- Upper surface of a glider's right wing, from a seam near the leading edge to the elevon's hinge edge.
- Datum: x outboard from the centreline, y aft from the nose, z up from the ground.
- Air surface at the root, x 132, in (y, z): 106/111.4, 140/116.2, 177/115.6, 208/112.3, 246/104.2.
- At x 490: 376/101.3, 388/103.0, 397/102.8, 406/101.9, 418/99.3.
- The first point of each row is the seam with the lower skin, over a lip of the spar as far out as about x 444. The last is the hinge edge, where the lower skin lies underneath.
- Inboard: the flat face of a root rib at x 132. Outboard: a winglet's inner face through x 496, y 377, toed out 6°.
- Spar and ribs support it. The widest bay from spar to hinge edge is about 95 mm.
- Lift: 25 N on this wing at 4 g, over 0.061 m² with its elevon: 410 Pa on average.
- 100 a year, no moulds; dry.

Root and tip rows have the same slope from point to point, so the surface is four flat facets. A single sheet makes it, with three scored folds of about 11°, 6° and 7° that fan out from tip to root. A moulded curve would be smoother, but there is no mould to make it.

The sheet is 1 mm card, laser-cut, and a score leaves 0.75 mm of it. Two scores cross the widest bay near its middle, so there it sees up to 0.00041 × 95² / 8 / (0.75² / 6) = 4.9 MPa, and dry card takes 10 or more.

Two flaps, 16 and 20 mm long and 7 mm deep, fold down at the root and are glued flat on the rib. The front edge starts just behind the seam line and leaves a narrow gap to the lower skin. At the winglet the skin stops 0.6 mm short, so it never holds the winglet off its seat.

The part in CadQuery (millimetres):

```python
"""Right upper skin. It is built as the left one and mirrored, so the result lies at negative x: outboard is -x here."""

import math
import cadquery as cq

SKIN = 1
GLUE = 0.1  # glue line, and play on each side of a tab
SEAM = 0.3  # between two skins that butt
SCORE_WIDTH, SCORE_DEPTH = 0.6, 0.25  # every fold is scored on its outer face
FLAP, RELIEF = 7, (1.2, 3)  # depth of a glue flap; width and depth of the cut on each side of it
ROOT_X = 132
TIP_X = 490
WING_NOSE = ((75, 89), (367, 94))  # (y, z) at the root and at the tip
WING_TOP = ((58, 85, 370.5), (17, 106, 376), (8, 140, 388), (-1, 177, 397), (-6, 208, 406), (-12, 246, 418))
WINGLET_AT, WINGLET_TOE = (496, 377), 6  # a point (x, y) of its inner face, and its toe-out
UPPER_FLAPS = ((3, 148, 164), (4, 184, 204))


def polar(length, degrees):
    return cq.Vector(length * math.cos(math.radians(degrees)), length * math.sin(math.radians(degrees)), 0)


def across(x):
    """The plane of a section: its x is the airframe's y, its y the airframe's z."""
    return cq.Plane.named("YZ", (x, 0, 0))


def facet(*corners):
    return cq.Face.makeFromWires(cq.Wire.makePolygon(corners, close=True))


def run(p, slope, y):
    return cq.Vector(p.x, y, p.z + (y - p.y) * math.tan(math.radians(slope)))


def wing_section(x, k):
    line = [cq.Vector(x, *WING_NOSE[k])]
    for row in WING_TOP:
        line.append(run(line[-1], row[0], row[1 + k]))
    return line


class Surface:
    """Flat facets between two sections. Creases count from 0 at the nose."""

    def __init__(self, inner, outer):
        self.inner, self.outer = inner, outer
        self.normal = [(outer[k] - inner[k]).cross(inner[k + 1] - inner[k]).normalized() for k in range(len(inner) - 1)]

    def spot(self, u, cut, lift=0):
        """Where crease u (a fraction lies between two), lifted off the outer surface, passes through the plane cut."""
        k = math.floor(u)
        if u != k:
            return self.spot(k, cut, lift) * (k + 1 - u) + self.spot(k + 1, cut, lift) * (u - k)
        n, m = self.normal[max(k - 1, 0)], self.normal[min(k, len(self.normal) - 1)]
        p, way = self.inner[k] + (n + m) * (lift / (1 + n.dot(m))), self.outer[k] - self.inner[k]
        return p + way * ((cut.origin - p).dot(cut.zDir) / way.dot(cut.zDir))

    def point(self, k, x, y, lift=0):
        """The point of facet k (from crease k to k + 1) over x, y."""
        n, p = self.normal[k], self.inner[k] + self.normal[k] * lift
        return cq.Vector(x, y, p.z - (n.x * (x - p.x) + n.y * (y - p.y)) / n.z)

    def rails(self, creases, start, end, lift=-SKIN):
        return [(self.spot(u, start, lift), self.spot(u, end, lift)) for u in creases]


WING = Surface(wing_section(ROOT_X, 0), wing_section(TIP_X, 1))


def strip(rails, thick=SKIN):
    """A sheet folded along a row of straight rails, which lie on its inner face.
    Each facet is extruded, each fold revolved. A fold is scored, and so thinner."""
    facets = [[a, b, d, c] for (a, b), (c, d) in zip(rails, rails[1:])]
    normals = [(b - a).cross(c - a).normalized() for a, b, _, c in facets]
    solids = []
    for k, (a, _) in enumerate(rails[1:-1]):
        n, m = normals[k : k + 2]
        angle, axis = n.getAngle(m), n.cross(m).normalized()
        radius = max(thick, SCORE_WIDTH / angle)
        setback = radius * math.tan(angle / 2)

        # the facets on both sides end where the fold begins
        ends = []
        for corners, near, far, inward in (
            (facets[k], (2, 3), (1, 0), n.cross(axis)),
            (facets[k + 1], (0, 1), (3, 2), axis.cross(m)),
        ):
            for i, j in zip(near, far):
                way = corners[j] - corners[i]
                corners[i] = corners[i] + way * (setback / way.dot(inward))
            ends.append(sorted((corners[i] - a).dot(axis) for i in near))

        start, depth = a + n.cross(axis) * setback, n * (thick - SCORE_DEPTH)
        p, q = start + axis * max(e[0] for e in ends), start + axis * min(e[1] for e in ends)
        center = start - n * radius
        solids.append(cq.Solid.revolve(facet(p, q, q + depth, p + depth), math.degrees(angle), center, center + axis))

    for corners, normal in zip(facets, normals):
        solids.append(cq.Solid.extrudeLinear(facet(*corners), normal * thick))
    return cq.Workplane(obj=solids[0].fuse(*solids[1:]).clean())


def flapped(skin, surface, x, flaps):
    """The skin with flaps folded in from its inboard edge, to be glued on the face at x."""
    for k, *ends in flaps:
        n = surface.normal[k]
        a, b = (surface.point(k, x + GLUE + SKIN, y, -SKIN) for y in ends)
        out, inward = n.cross(b - a).normalized(), -cq.Vector(0, n.y, n.z).normalized()
        relief = cq.Workplane(cq.Plane((a + b) * 0.5 - out * RELIEF[1], out, n)).box(
            FLAP, (b - a).Length + 2 * RELIEF[0], 4 * SKIN, centered=(False, True, True)
        )
        flap = strip([(a + step, b + step) for step in (-out * (RELIEF[1] + SKIN), cq.Vector(0, 0, 0), inward * FLAP)])
        skin = skin.cut(relief).union(flap)
    return skin


WING_START = across(ROOT_X + SEAM / 2)
WINGLET_FACE = cq.Plane((*WINGLET_AT, 0), polar(1, 90 + WINGLET_TOE), polar(1, WINGLET_TOE))
WING_END = cq.Workplane(WINGLET_FACE).workplane(offset=-2 * SEAM).plane


def upper_skin():
    """The left skin, from the seam near the leading edge to the hinge edge; three scores fan from tip to root."""
    return flapped(strip(WING.rails((2.02, 3, 4, 5, 6), WING_START, WING_END)), WING, ROOT_X, UPPER_FLAPS)


result = upper_skin().mirror("YZ")
```
